- Carries an optical encoder's code disc and turns with a servo motor's shaft, up to 3,000 rpm.
- Datum: the motor shaft's end face, heights counted outward.
- Shaft: a 1:10 tapered bore, 12 mm wide at the face and 12 mm deep, with an M5 thread beyond it for a centre bolt 45 mm long.
- Two ball bearings, 12 × 21 × 5, lie at 3 to 8 and 11 to 16 mm. Their rings are bonded.
- Code disc: glass, 1 mm thick, bore 14.3 mm, underside at 19 mm. It is shifted by camera until its tracks run true, then glued.
- A ring magnet, 20 × 14 × 3, sits directly on the disc.
- It must come off the shaft again without a pull on the bearings or the glass.
- About 100 °C. 6,000 a year.

Runout is the enemy: whatever the disc wobbles, the motor reads as angle. Taper and bearing seats are therefore turned in one chucking, and the disc's seat is turned true to them. Stainless 303 cuts cleanly and needs no plating that would spoil the fits.

The taper is 10 mm long and centres without play when the M5 bolt draws it in. The bearing seat is 11.99 mm, which leaves room for a film of glue. A 14 mm neck above it is the bearings' shoulder.

The disc lies on a flange 24 mm across and 1.5 mm thick. The pilot above is 13.94 mm, so the disc can move by 0.18 mm each way while it is centred, and the magnet's 14 mm bore still fits closely.

A taper sticks. The last 8 mm of the bore, at its narrow end, has an M6 thread through which the M5 bolt passes freely. For that its core is drilled 5.1 mm, still within the thread's limit of 5.15 mm; the usual 5.0 mm leaves the bolt hardly any room. The model shows this thread as a plain 6 mm hole. With that bolt out, an M6 screw pushes against the shaft and jacks the spindle off.

The model, in build123d:

```python
"""Encoder spindle. z runs outward along its axis; z = 0 lies 2 mm beyond the motor shaft's end face."""

from build123d import *

FLANGE_T = 16
FRAME_L = 127
FRAME_END_AT = -FLANGE_T - FRAME_L
DISH_H = 21
COVER_PILOT_H = 3
BRACKET_END_AT = FRAME_END_AT - DISH_H
SEAT_FIT = 0.01  # the bearing seat is that much under 12 mm (g5), for the glue
TAIL_END_AT = -165
TAPER_D = 12
TAPER_L = 10
TAPER = 0.1
TAPER_DRAW = 0.15
ENCODER_AT = BRACKET_END_AT - COVER_PILOT_H
SMALL_BEARING = (12, 21, 5)
SMALL_BEARINGS = (1, 9)
SPINDLE_NECK, SPINDLE_FLANGE, SPINDLE_FLANGE_H, SPINDLE_BORE = 14, 24, (15.5, 17), 6.2
JACK_D = 6
JACK_L = 8
CODE_DISC_T = 1
COUNT_MAGNET_T = 3
SPINDLE_END = SPINDLE_FLANGE_H[1] + CODE_DISC_T + COUNT_MAGNET_T


def outline(points, plane=Plane.XZ):
    """A closed sketch through (x, y) or (x, y, corner radius); by default half a section, to revolve."""
    with BuildSketch(plane) as sketch:
        corners = [p[:2] for p in points]
        area = sum(a[0] * b[1] - a[1] * b[0] for a, b in zip(corners, corners[1:] + corners[:1]))
        Polygon(*(corners if area > 0 else corners[::-1]), align=None)
        for x, y, *radius in points:
            if radius:
                fillet(sketch.vertices().sort_by_distance((x, y, 0))[0], radius[0])
    return sketch.sketch


SPINDLE_R = (SMALL_BEARING[0] - SEAT_FIT) / 2
SPINDLE_CONE = ENCODER_AT - TAIL_END_AT - TAPER_DRAW
SPINDLE_SHOULDER = SMALL_BEARINGS[1] + SMALL_BEARING[2]
SPINDLE_FRONT = [((TAPER_D - TAPER * TAPER_L) / 2, SPINDLE_CONE - TAPER_L), (SPINDLE_R, SPINDLE_CONE - (TAPER_D - 2 * SPINDLE_R) / TAPER), (SPINDLE_R, SPINDLE_SHOULDER),
                 (SPINDLE_NECK / 2, SPINDLE_SHOULDER), (SPINDLE_NECK / 2, SPINDLE_FLANGE_H[0]), (SPINDLE_FLANGE / 2, SPINDLE_FLANGE_H[0])]
SPINDLE_REAR = [(SPINDLE_NECK / 2 - 0.33, SPINDLE_END), (SPINDLE_NECK / 2 - 0.03, SPINDLE_END - 0.3), (SPINDLE_NECK / 2 - 0.03, SPINDLE_FLANGE_H[1]), (SPINDLE_FLANGE / 2, SPINDLE_FLANGE_H[1])]

with BuildPart() as spindle:
    revolve(outline([(0, SPINDLE_FRONT[0][1]), *SPINDLE_FRONT, *SPINDLE_REAR[::-1], (0, SPINDLE_END)]), Axis.Z)
    Hole(JACK_D / 2)
    with Locations((0, 0, SPINDLE_END)):
        Hole(SPINDLE_BORE / 2, SPINDLE_END - SPINDLE_FRONT[0][1] - JACK_L)

result = spindle.part
```
